The probe unit of a wall crawler hangs behind its front rail and comes off by two hand knobs. Behind the rail, at each knob, a block gives it a seat. Origin is the knob's axis, in the middle of a rail 40 mm high and 15 thick. The rail's hole there is 13 wide, far too loose for the knob's M8 thread. Four M4 screws come through the rail at ±15 sideways and ±10 up. The unit's flat plate covers the height from -52 to +9. Toward the rail's middle a camera stands close by: its side is 14 from the axis, its underside 20 above it. Drag on the probe, 40 N at 190 below and up to 40 off the middle between the two knobs, which are 110 apart, tries to tilt the plate. Both places, mirror images of each other, should take one part, 80 a year, in wet ash.

The plate pivots on its upper edge, 9 mm above the axis. About that edge the tilt is 40 x 0.199 = 8.0 N m. With the probe 40 mm off the middle, one knob takes 8.0 x 95 / 110 = 6.9 of it and has to hold 6.9 / 0.009 = 770 N. That needs about 0.2 x 770 x 0.008 = 1.2 N m, which a hand can set. The block only needs to be flat and wide: 50 mm across, with 27 mm of its height against the plate.

I mill it from 6061-T6, 6 mm thick. The M4 holes are threaded through, so the block stays on the rail when the knobs are out. A plain 9 mm hole guides the M8 thread that the rail's hole leaves loose. Near the camera the top stops at 19 mm, under its body; 11 mm from the axis it steps up to 30. Both faces are alike, so turning the block round gives the mirrored side.

The model, in CadQuery:

```python
"""Clamp block."""

import cadquery as cq

ROWS = (-10, 10)
CAM_W = 82
KNOB_X, CLAMP_HOLE, CLAMP_W, CLAMP_T = 55, 15, 50, 6
CLEAR = {2: 2.4, 2.5: 2.9, 3: 3.4, 4: 4.5, 5: 5.5, 6: 6.6, 8: 9, 12: 13}
BOTH = (-1, 1)

half, step = CLAMP_W / 2, CAM_W / 2 + 3 - KNOB_X
clamp = (
    cq.Workplane("XZ")
    .polyline([(-half, -18), (half, -18), (half, 30), (step, 30), (step, 19), (-half, 19)])
    .close()
    .extrude(CLAMP_T / 2, both=True)
    .edges("|Y and (<X or >X or >Z)")
    .fillet(3)
    .edges(cq.selectors.NearestToPointSelector((step, 0, 19)))
    .fillet(3.5)
    .copyWorkplane(cq.Workplane("XZ", origin=(0, -CLAMP_T / 2, 0)))
    .pushPoints([(s * CLAMP_HOLE, r) for s in BOTH for r in ROWS])
    .hole(4)
    .pushPoints([(0, 0)])
    .hole(CLEAR[8])
)

result = clamp
```
